One gearbox at the rear of a pallet shuttle drives lift pinions at both ends. Please design the shaft that takes the torque to the front.

Its rear end enters the gearbox's hollow shaft, bored 25 with a DIN 6885 keyway, up to 69 mm deep. Its front end enters a coupling with the same bore and keyway, about 54 mm deep. The two pinion stubs that it meets inside these bores have their ends 588 mm apart, and the keyways line up. With a full pallet it carries 140 N m, in both directions, at about 20 rpm. The front of the lift may lag the rear by half a millimetre on the pinions' 15 mm radius. There is no bearing along the way. We build 100 a year.

The bores fix the diameter at 25, so the question is whether that is stiff and strong enough. At 140 N m the plain section sees 46 MPa. Over the 532 mm between the keys' middles it twists 0.024 rad, which is 0.36 mm at the pinion: inside the allowance. Steel C45 is ample.

Bright bar already has the right diameter, so it is only cut to 586, given a 0.5 mm lead-in at each end and two keyseats. The length leaves 1 mm to each pinion stub.

The keys are 50 long. Torque puts 11.2 kN on a key's side; with 42 mm of straight length and 3 mm standing in the hub that is 89 MPa. A 25 mm key would see 220, too much for a drive that reverses at every lift. Both keyseats lie in line, 2 mm from the ends.

CAD program (build123d, mm):

```python
"""Lift shaft."""

from build123d import *

LEAD_IN = 0.5
PLATE_T, BAY = 15, 44  # bearing plates, and the chain bay between two of them
KEY_W = 8
KEY_SUNK = 4
LONG_KEY_L = 50
CROSS_BAY_Y = 449
LIFT_BOX = 120
SPACER_L = 15
LIFT_SHAFT_D = 25
GUIDE_ROOM = 28
WALL_T = 15
INNER_PLATE_Y = CROSS_BAY_Y - BAY / 2 - PLATE_T
WALL_OUT = INNER_PLATE_Y - GUIDE_ROOM
PINION_L = WALL_T + SPACER_L + LIFT_BOX / 2
LIFT_SHAFT_L = 2 * (WALL_OUT - PINION_L - 1)
LIFT_KEY_IN = 2 + LONG_KEY_L / 2  # from a shaft's end to the middle of its key
LIFT_KEYS = (LIFT_KEY_IN - LIFT_SHAFT_L / 2, LIFT_SHAFT_L / 2 - LIFT_KEY_IN)


def outline(points, radius=0):
    """The face of a polygon, with its corners rounded."""
    with BuildSketch(mode=Mode.PRIVATE) as shape:
        with BuildLine():
            Polyline(*points, close=True)
        make_face()
        if radius:
            fillet(shape.vertices(), radius)
    face = shape.sketch.face()
    return face if face.normal_at().Z > 0 else -face


def turned(profile):
    """Revolves a half section of (radius, z) about Z, in the open part."""
    revolve(Plane.XZ * outline(profile), Axis.Z)


def keyseat(d, z, length, angle=0):
    """A round-ended keyseat in a shaft, at angle from its +X side."""
    floor = Plane.YZ.rotated((0, 0, angle)).offset(d / 2 - KEY_SUNK)
    with BuildSketch(floor, mode=Mode.PRIVATE) as slot:
        with Locations((0, z)):
            SlotOverall(length, KEY_W, rotation=90)
    extrude(slot.sketch, KEY_SUNK + 1, dir=floor.z_dir, mode=Mode.SUBTRACT)


def stepped(*steps):
    """The half section of a solid shaft from (diameter, from, to) steps, with a lead-in at both ends."""
    points = [(d / 2, z) for d, z0, z1 in steps for z in (z0, z1)]
    (r0, z0), (r1, z1) = points[0], points[-1]
    return [(0, z0), (r0 - LEAD_IN, z0), (r0, z0 + LEAD_IN), *points[1:-1], (r1, z1 - LEAD_IN), (r1 - LEAD_IN, z1), (0, z1)]


with BuildPart() as shaft:
    turned(stepped((LIFT_SHAFT_D, -LIFT_SHAFT_L / 2, LIFT_SHAFT_L / 2)))
    for z in LIFT_KEYS:
        keyseat(LIFT_SHAFT_D, z, LONG_KEY_L)

result = shaft.part
```
